This piece joins three beams at each corner of a pupils' robot frame. We need 40,000 a year.

The beams are 10 mm square. Their axes run along +x, +y and +z from one point, the datum, and their ends stop 5 mm from it. Each has a 6.05 mm square socket, 8.6 mm deep.
- The x and y beams are each locked by an M3 countersunk screw that comes from the -z side and crosses the socket 10 mm from the datum. It has to pull the beam's jaw down hard.
- The z beam goes on a separate steel peg, 6 mm square with 0.6 mm corners. Its square starts at z = 1.5, and below that it has a knurled spigot, 5.1 mm in diameter and 3 mm long. It must stay in for good and square to the axes.

Reckon with 100 N across the tip of any peg. The frame is rebuilt every term, and its outer faces should be flush with the beams.

The threads have to survive rebuilding in pegs only 6 mm wide, which rules out plastic. Zinc die casting gives the shape nearly finished, and 40,000 a year pays for the die.

The body is a 10 mm cube with two cast pegs, 6 mm square and 8 mm long. The die parts through the middle of both, and the cube's sides lean 0.6 degrees from there. At a peg's root 100 N x 8 mm / 36 mm³ gives 22 MPa, which is little for zinc.

Each peg is tapped M3 through. A 4.4 mm countersink on the entry side frees the screw's neck, so that the head pulls the jaw down before the screw binds.

For the steel peg I core a square pocket 3.5 mm deep, with 0.02 mm of play at its floor, and below it drill a 5 mm seat. The pocket is deeper than the spigot is long, so the square aligns the peg before the knurl bites. The coring also keeps the cube from being one thick, porous lump.

The part in CadQuery (millimetres):

```python
"""Corner."""

import math
import cadquery as cq

UNIT = 10
HALF = UNIT / 2
EDGE = 0.5
LEAD_IN = 0.3
PEG, PEG_LENGTH, PEG_CORNER = 6, 8, 0.6
SPIGOT = 5
SPIGOT_SEAT = 7
PEG_POCKET, PEG_POCKET_PLAY = 3.5, 0.02  # deeper than the spigot is long: the square clocks the peg before the knurl bites
PEG_COUNTERSINK = 4.4  # frees the screw's neck, so that its head draws the beam's jaw onto the peg
M3 = 3
DRAFT = 1


def lean(height, angle=DRAFT):
    return height * math.tan(math.radians(angle))


def drill_point(r):
    """How far a 118 degree point runs on beyond radius r."""
    return lean(r, 90 - 118 / 2)


def rounded_square(size, corner):
    return cq.Sketch().rect(size, size).vertices().fillet(corner)


def turned(*points):
    """A body of revolution about z through (radius, z) points."""
    return cq.Workplane("XZ").polyline(points).close().revolve(360, (0, 0), (0, 1))


def peg_pocket():
    mouth = PEG + PEG_POCKET_PLAY + 2 * lean(PEG_POCKET)
    top = cq.Plane(origin=(0, 0, HALF), xDir=(1, 0, 0), normal=(0, 0, -1))
    return cq.Workplane(top).placeSketch(rounded_square(mouth, PEG_CORNER)).extrude(PEG_POCKET, taper=DRAFT)


def corner_casting():
    """A cube with pegs toward +x and +y, parted at z = 0. Solid it would be porous, so the third peg is set into its cored seat."""
    upper = (
        cq.Workplane("XY")
        .placeSketch(rounded_square(UNIT, EDGE + 0.2))
        .extrude(HALF, taper=0.6)
        .faces(">Z")
        .edges()
        .fillet(EDGE)
    )
    part = upper.union(upper.mirror("XY"))
    for plane, end in (("YZ", ">X"), ("ZX", ">Y")):
        peg = (
            cq.Workplane(plane)
            .placeSketch(rounded_square(PEG, PEG_CORNER))
            .extrude(HALF + PEG_LENGTH)
            .faces(end)
            .edges()
            .chamfer(0.4)
        )
        part = part.union(peg)
    part = part.cut(peg_pocket())
    rim = part.faces(">Z").val().innerWires()[0].Edges()
    return part.newObject(rim).chamfer(LEAD_IN)


CORNER_HOLES = ((UNIT, 0), (0, UNIT))

r, floor = SPIGOT / 2, HALF - PEG_POCKET
underside = cq.Plane(origin=(0, 0, -PEG / 2), xDir=(1, 0, 0), normal=(0, 0, -1))  # its y runs toward -y

result = (
    corner_casting()
    .copyWorkplane(cq.Workplane(underside))
    .pushPoints([(x, -y) for x, y in CORNER_HOLES])
    .cskHole(M3, PEG_COUNTERSINK, 90, UNIT)
    .cut(turned((0, floor), (r, floor), (r, HALF - SPIGOT_SEAT), (0, HALF - SPIGOT_SEAT - drill_point(r))))
)
```
